Your part drives the rear axle of a toy car from a small motor, through one open gear pair.

Datum: the outer face of the spacer on the axle, distances outward. The axle is plain 2 mm steel wire, 15.7 mm above the floor. The wheel's hub must sit 7.5 mm out, and your part fills that distance. The car's deck ends 1.6 mm inside the datum.

The pinion has 10 teeth, module 0.5, 20 degrees, profile shift +0.3, with gaps 0.2 mm deeper than standard. Its teeth run from -4.4 to +3.5 mm. The nominal centre distance is 14.6 mm, but tolerances can take it from 14.45 to 14.95. The axle floats 0.35 mm each way. We need a ratio of 4.8.

The stalled axle carries 28 N mm. A child presses the part on by hand. It runs dry, in household dust. 50,000 a year.

Forty-eight teeth give the 4.8 ratio. The tips reach 12.55 mm from the axle, which leaves 3.1 mm to the floor. I mould it in acetal, because it runs dry and quietly.

The shift is -0.3, to match the pinion. The teeth are 0.2 mm longer than standard and use its deeper gaps, so that they still reach when the centres drift apart. At 14.95 mm I expect the contact ratio to fall to about 1, so that end needs a test.

The toothed disc is only 2 mm thick. It starts at the datum, well within the pinion's length, so end float does not matter. A 4.8 mm boss carries on to 7.5 mm and spaces the wheel.

Only 1.5 mm of bore, under the teeth, grips the shaft at 1.95 mm. The rest is a drafted guide that keeps the disc square, so the part can still be pushed on by hand.

CAD program (CadQuery, mm):

```python
"""Axle gear. It grips the axle under its teeth; its boss reaches out to the wheel's hub."""

import math
import cadquery as cq

LEAD_IN = 0.5
AXLE_D = 2
FRONT_AXLE_L, REAR_AXLE_L = 70, 77.5  # the rear one also carries the gear
DRAFT = 0.6
SLOPE = math.tan(math.radians(DRAFT))
BORE_D, BORE_CHAMFER = AXLE_D - 0.05, 0.3  # rims and gears grip their plain 2 mm shafts on a short land, and go on with under 100 N
GUIDE_D = AXLE_D + 0.02  # the rest of each bore only keeps them square
GEAR_LAND = 1.5
GEAR_SIDE = REAR_AXLE_L - FRONT_AXLE_L  # the left rear wheel stands so much further out
MODULE, PRESSURE_ANGLE, SHIFT = 0.5, 20, 0.3
GEAR_TEETH = 48
DEEPER = 0.2  # longer wheel teeth in deeper pinion gaps: the contact ratio is 1.4 from 14.45 to 14.7 centres, and 1 at 14.95
BACKLASH, ROOT_R = 0.03, 0.18
GEAR_W = 2
GEAR_BOSS_D = 4.8


def polar(radius, degrees):
    return radius * math.cos(math.radians(degrees)), radius * math.sin(math.radians(degrees))


def turned(corners):
    """A section through corners (radius, z), revolved about z."""
    return cq.Workplane("XZ").polyline(corners).close().revolve(360, (0, 0, 0), (0, 1, 0))


def tip_radius(teeth, shift):
    return MODULE * (teeth / 2 + 1 + shift)


def spur(teeth, shift, longer=0):
    """The outline of an involute spur gear with a tooth on +x."""
    pitch, alpha = MODULE * teeth / 2, math.radians(PRESSURE_ANGLE)
    base, tip, root = pitch * math.cos(alpha), tip_radius(teeth, shift) + longer, pitch - MODULE * (1.25 - shift)
    thick = MODULE * (math.pi / 2 + 2 * shift * math.tan(alpha)) - BACKLASH

    def half(radius):
        roll = math.acos(base / radius)
        return math.degrees(thick / 2 / pitch + math.tan(alpha) - alpha - math.tan(roll) + roll)

    foot, step = root + ROOT_R, 360 / teeth
    radii = [foot + (tip - foot) * (k / 4) ** 1.5 for k in range(5)]
    wire = cq.Workplane("XY").moveTo(*polar(foot, -half(foot)))
    for turn in (k * step for k in range(teeth)):
        wire = (
            wire.spline([polar(r, turn - half(r)) for r in radii[1:]], includeCurrent=True)
            .threePointArc(polar(tip, turn), polar(tip, turn + half(tip)))
            .spline([polar(r, turn + half(r)) for r in reversed(radii[:-1])], includeCurrent=True)
            .threePointArc(polar(root, turn + step / 2), polar(foot, turn + step - half(foot)))
        )
    return wire.close()


boss = turned([
    (0, GEAR_W),
    (GEAR_BOSS_D / 2 + LEAD_IN, GEAR_W),
    (GEAR_BOSS_D / 2 + GEAR_SIDE * SLOPE, GEAR_W + LEAD_IN),
    (GEAR_BOSS_D / 2, GEAR_SIDE),
    (0, GEAR_SIDE),
])

land = BORE_CHAMFER + GEAR_LAND
bore = turned([
    (0, 0),
    (BORE_D / 2 + BORE_CHAMFER, 0),
    (BORE_D / 2, BORE_CHAMFER),
    (BORE_D / 2, land),
    (GUIDE_D / 2, land + BORE_CHAMFER),
    (GUIDE_D / 2 + (GEAR_SIDE - land) * SLOPE, GEAR_SIDE - BORE_CHAMFER),
    (BORE_D / 2 + BORE_CHAMFER, GEAR_SIDE),
    (0, GEAR_SIDE),
])

result = spur(GEAR_TEETH, -SHIFT, longer=DEEPER).extrude(GEAR_W).union(boss).cut(bore)
```
